- Two of these hold a kiosk's top-hinged clear door level while staff work beneath it. 8 a year.
- Fixed pivot: a shoulder screw 8 in diameter on an upright post, with 7 of its length free for this part.
- Door pin: 8 in diameter, with a 13 mm head. With the door level it is 716 from the pivot, lower than the hinge and further forward.
- Load along the line from pivot to pin: 80 N of push from the door's weight, 250 N if someone pulls the door's edge down with 50 N.
- It must catch the pin by its own weight, hold it against push and pull, and be freed by hand.
- Stowed, it hangs down the post; the deck is 745 below the pivot.
- Indoors, in plain view.

This is a slender strut, so buckling sets the section. A bar 19 by 6.35 has a weak-axis inertia of 405 mm⁴. Over 716 it buckles at π² × 69,000 × 405 / 716² = 540 N, about twice the 250 N load. The plate also fits the 7 mm on the pivot screw.

A simple hook would hold against push only, and a gust or a lifting hand would free it. The end therefore has a T-shaped slot. The pin enters through a gate in its middle and then moves 7 either way, into a closed end. Push seats it in one end, pull in the other. To free it, the door is lifted a little until the pin stands at the gate.

The head is widened to 26, which leaves 8.7 beside the slot. Overall the prop reaches 741 below its pivot, so it hangs clear of the deck.

The laser cuts everything but the 8.3 pivot hole, which is drilled.

The part in CadQuery (millimetres):

```python
"""Door prop."""

import math
import cadquery as cq

pane_t = 5.6  # extruded acrylic, 0.220 inch: the door is two such sheets thick where the pin is fixed
print_play = 0.3
latch_play = 0.6
post_w = 40
side_depth = 315
post_y = side_depth - post_w / 2
door_y = 22
door_screw_x, door_screw_z, door_screw_rows, door_screw_pitch = 234, (1121, 1975), 11, 78
hinge_axis = (12, 2012)
prop_z = 1825
prop_w = 19
prop_t = 6.35
prop_pivot_d = 8
prop_head_w = 26
prop_slot_l = 14
keeper_row = 5
keeper_h = 36
door_screws = [(side * door_screw_x, door_screw_z[0] + k * (door_screw_z[1] - door_screw_z[0]) / (door_screw_rows - 1)) for side in (-1, 1) for k in range(door_screw_rows)]
door_screws += [(k * door_screw_pitch, door_screw_z[1]) for k in (-1, 0, 1)]
keeper_screws = [door_screws[first + keeper_row + k] for first in (0, door_screw_rows) for k in (0, 1)]
keeper_z = (keeper_screws[0][1] + keeper_screws[1][1]) / 2
level_pin = (hinge_axis[0] - hinge_axis[1] + keeper_z, hinge_axis[1] + hinge_axis[0] - door_y - 2 * pane_t - keeper_h)
prop_l = round(math.dist((post_y, prop_z), level_pin))


def make_door_prop():
    """Hangs on a side post; drawn from its pivot. Its weight lays its T-slot over a keeper's pin, and the two props hold the door level.
    Each bears 80 N of the door's weight, and 250 N if the door's edge is pulled down with 50 N; it would buckle at 540 N.
    The pin is caught at both ends of the slot: to free it, one hand lifts the door a little, and the other lifts the prop and springs it past the pin's head."""
    gate, slot = prop_l + prop_slot_l / 2, prop_pivot_d + latch_play
    head = (
        cq.Workplane("XY")
        .pushPoints([(prop_l - 10, 0)])
        .slot2D(2 * (prop_slot_l + 8) + prop_head_w, prop_head_w)
        .extrude(prop_t)
    )
    return (
        cq.Workplane("XY")
        .pushPoints([(prop_l / 2, 0)])
        .slot2D(prop_l + prop_w, prop_w)
        .extrude(prop_t)
        .union(head)
        .faces(">Z")
        .workplane(origin=(0, 0, 0))
        .hole(prop_pivot_d + print_play)
        .pushPoints([(gate, 0)])
        .slot2D(prop_slot_l + slot, slot)
        .cutThruAll()
        .pushPoints([(gate, prop_head_w / 2)])
        .rect(slot, prop_head_w)
        .cutThruAll()
    )


result = make_door_prop()
```
